One fixed pin carries the pinion that keeps an air gripper's two fingers in step. Heights are from the floor of the pinion's pocket.
- Body: aluminium, with an 8 mm reamed hole 6.3 mm deep in the floor.
- Pinion: 8 mm bore, 8 mm wide. It must run from 2 to 10 mm above the floor, resting on something hard, and is pressed down with 25 N by a spring washer.
- Cover: above 10.6 mm, with an 8 mm hole 5 mm deep that steadies the pin's far end.
- Load: 282 N sideways on the pinion at worst.
- Motion: the pinion swings 159° and back, 60 times a minute, in grease.
- The pin must stay in place when the cover is off. 200 a year.

Three diameters do the three jobs. An 8.03 mm foot, 6 mm long, presses into the body and keeps the pin there when the cover is off. A collar, 12 mm across and 2 mm high, sets the pinion's height and gives it a hard face to turn on, so it never rubs on aluminium. A 7.97 mm journal rises 13 mm above the collar and enters the cover by 4.4 mm.

A groove 1.2 mm wide and 7 mm in diameter on each side of the collar lets the grinding wheel run out. The upper one takes some of the pinion's bearing length, leaving about 6.5 mm: 282/(8 x 6.5) = 5.4 MPa, which is light for greased hard steel. Even with no help from the cover, 282 N acting 6.6 mm from the lower groove bends it with only 55 MPa.

The pin is 420 stainless, turned, hardened to 50 HRC, with foot and journal ground in one holding, between centres. They lie on either side of the collar, and plain ends would give the centres nothing to hold. So each end has a 60° centre hole, drilled 2 mm, 4 mm across at its mouth and 4.3 mm deep to the drill's point. The lower one ends 0.5 mm short of the groove, so the 55 MPa stands.

CAD program (build123d, mm):

```python
"""Pinion axle. The collar stands on z = 0, the pocket's floor."""

from build123d import *

EDGE = 0.3  # edge break
PLAY = 0.03  # running and locating fits, taken off the shaft
PRESS = 0.03  # interference of the foot in the body
AXLE_D = 8
AXLE_FOOT, COLLAR_D, COLLAR_T, JOURNAL_L = 6, 12, 2, 13
AXLE_RELIEF_D, AXLE_RELIEF_W = 7, 1.2
CENTRE_D, CENTRE_MOUTH, CENTRE_DEPTH = 2, 4, 3.7  # centre holes for grinding; the drill's point comes on top of the depth
CENTRE_CONE = (CENTRE_MOUTH - CENTRE_D) / 2 * 3 ** 0.5  # height of the 60° cone
CENTRE_POINT = CENTRE_D / 2 / 3 ** 0.5  # height of the drill's 120° point
UP = (Align.CENTER, Align.CENTER, Align.MIN)
DOWN = (Align.CENTER, Align.CENTER, Align.MAX)


def rounds(part, d):
    """The circular edges of that diameter, lowest first."""
    return part.edges().filter_by(GeomType.CIRCLE).filter_by(lambda e: abs(2 * e.radius - d) < 1e-3).sort_by(Axis.Z)


with BuildPart() as axle:
    Cylinder((AXLE_D + PRESS) / 2, AXLE_FOOT, align=DOWN)
    Cylinder(COLLAR_D / 2, COLLAR_T, align=UP)
    Cylinder((AXLE_D - PLAY) / 2, COLLAR_T + JOURNAL_L, align=UP)
    chamfer([rounds(axle, AXLE_D + PRESS)[0], rounds(axle, AXLE_D - PLAY)[-1]], EDGE)
    with BuildSketch(Plane.XZ):
        with Locations(*[(AXLE_RELIEF_D / 2, z) for z in (-AXLE_RELIEF_W / 2, COLLAR_T + AXLE_RELIEF_W / 2)]):
            SlotOverall(COLLAR_D, AXLE_RELIEF_W, align=(Align.MIN, Align.CENTER))  # run-out for the grinding wheel
    revolve(axis=Axis.Z, mode=Mode.SUBTRACT)
    with Locations(Plane((0, 0, -AXLE_FOOT), z_dir=(0, 0, -1)), Plane((0, 0, COLLAR_T + JOURNAL_L), z_dir=(0, 0, 1))):  # centre holes
        Cylinder(CENTRE_D / 2, CENTRE_DEPTH, align=DOWN, mode=Mode.SUBTRACT)
        Cone(CENTRE_D / 2, CENTRE_MOUTH / 2, CENTRE_CONE, align=DOWN, mode=Mode.SUBTRACT)
        with Locations((0, 0, -CENTRE_DEPTH)):
            Cone(0, CENTRE_D / 2, CENTRE_POINT, align=DOWN, mode=Mode.SUBTRACT)

result = axle.part
```
